Steel-cord toothed belts, 20 and 25 mm wide, have to be led round the drive pulleys of a three-axis robot by rollers that touch only their backs. The cords accept no reverse bend tighter than 40 mm in diameter. Each roller turns on two sealed ball bearings, 10 × 26 × 8 mm, on a fixed 10 mm pin whose collar and clip stand 26 mm apart; the wall that holds the pin lies 3 mm behind the collar's face. A belt can wrap a roller almost half round with up to 1.1 kN in it, so the load reaches 2.2 kN, at up to 1,450 rev/min. The pulleys have flanges. 1,800 a year.

The diameter is 40 mm, the least that the cords allow, because every extra millimetre makes the drive bulkier. The width is 26 mm: it fills the pin's length, and the flat between its chamfered rims is just as wide as the widest belt. I leave the roller plain, since the pulleys' flanges already guide the belt.

The load stands still while the roller turns, so the outer rings would creep in a loose seat. Both seats are bored to N7, about 0.015 mm under 26 mm, with a 0.4 mm lead-in for pressing. A waist of 23 mm bore between them gives each bearing a shoulder and keeps them 10 mm apart.

Over the seats 7 mm of 6061 remains, enough to hold the press fit. It is turned from bar, and the second seat is bored in a collet so that it runs true with the first. The rims are broken 0.5 mm to spare the belt.

The model, in CadQuery:

```python
"""Idler."""

import cadquery as cq

LEAD_IN = 0.4
BEARING_6000 = (10, 15.1, 26, 8)
IDLER_D, IDLER_W, IDLER_WAIST, IDLER_PRESS = 40, 26, 23, 0.015  # 40 is the least that the cords bear on the belt's back; the seats are N7 for rings that turn under load


def turned(*profile):
    return cq.Workplane("XZ").polyline(profile).close().revolve(360, (0, 0, 0), (0, 1, 0))


def idler_bore():
    """Half of the bore, from the mouth to the middle."""
    seat, end = (BEARING_6000[2] - IDLER_PRESS) / 2, IDLER_W / 2
    return [(seat + LEAD_IN, end), (seat, end - LEAD_IN), (seat, end - BEARING_6000[3]), (IDLER_WAIST / 2, end - BEARING_6000[3])]


half = [*idler_bore()[::-1], (IDLER_D / 2 - 0.5, IDLER_W / 2), (IDLER_D / 2, IDLER_W / 2 - 0.5)]
idler = turned(*half, *[(r, -z) for r, z in half[::-1]])

result = idler
```
